Moving cables chafe through if steel holds them directly. This part sits between a robot's harness and the steel saddle that clamps it.

Datum: the flat seat under the saddle.

- Harness: a round bundle 36 mm across, parallel to the seat, centre 28 mm above it.
- Saddle: 57 mm wide inside, 56 mm high inside, 30 mm long along the cables; it is screwed down until its feet touch the seat.
- The cables already carry their plugs, so the part must go on from the side.
- It must hold against 100 N along the cables and stay in the saddle.
- Oil, grease and dust, 0 to 45 °C.

3,000 a year, two for each robot.

Oil rules out natural rubber, so I use NBR, pressed in a mould; the rims and the bore then need no further work.

The block has a 36 mm bore, 28 mm above its flat base. A slit 1 mm wide runs from the bore down through the base. The block is opened there and slipped over the cables, and the seat then covers the slit.

Under the saddle the block is 58 mm wide and 57.5 high, so it is squeezed by 1 mm across and 1.5 in height. With about 11 mm of rubber on each side of the bundle, that is roughly 5% and 7%: a grip that doesn't crush the cables. Its hold at 100 N is to be tested.

At each end a rim 5 mm long stands out past the saddle's sides and top. The two rims hold the block in the saddle when the harness pulls, and keep the steel edges off the cables.

The part in CadQuery (millimetres):

```python
"""Cable clamp liner. The origin is in the middle of the bore, z runs along the cables, and the seat lies at y = 28, so the top points to -y."""

import cadquery as cq

CLAMP_W = 30
ARM_BUNDLE = 36
CLAMP_GAP = 57
# heights over the clamp's feet
LINER_AXIS = 28
LINER_ROOF = 56
LINER_RIM = 5
SLIT = 1


def liner_way():
    """The bore of a liner, along z, and the slit by which it opens."""
    bore = cq.Workplane("XY").circle(ARM_BUNDLE / 2).extrude(2 * CLAMP_W, both=True)
    slit = (
        cq.Workplane("XY")
        .center(0, ARM_BUNDLE / 2)
        .rect(SLIT, ARM_BUNDLE)
        .extrude(2 * CLAMP_W, both=True)
    )
    return bore.union(slit)


height = LINER_ROOF + LINER_RIM
block = (
    cq.Workplane("XY", origin=(0, LINER_AXIS - height / 2, 0))
    .box(CLAMP_GAP + 2 * LINER_RIM, height, CLAMP_W + 2 * LINER_RIM)
    .edges("|X and <Y")
    .fillet(2)
)

seat = cq.Workplane("XY", origin=(0, LINER_AXIS, 0))
core = (
    seat.box(CLAMP_GAP + 1, 2 * (LINER_ROOF + 1.5), CLAMP_W, combine=False)
    .edges("|Z")
    .fillet(3)
)
groove = seat.box(3 * CLAMP_GAP, 3 * LINER_ROOF, CLAMP_W, combine=False).cut(core)

result = block.cut(groove).cut(liner_way())
```
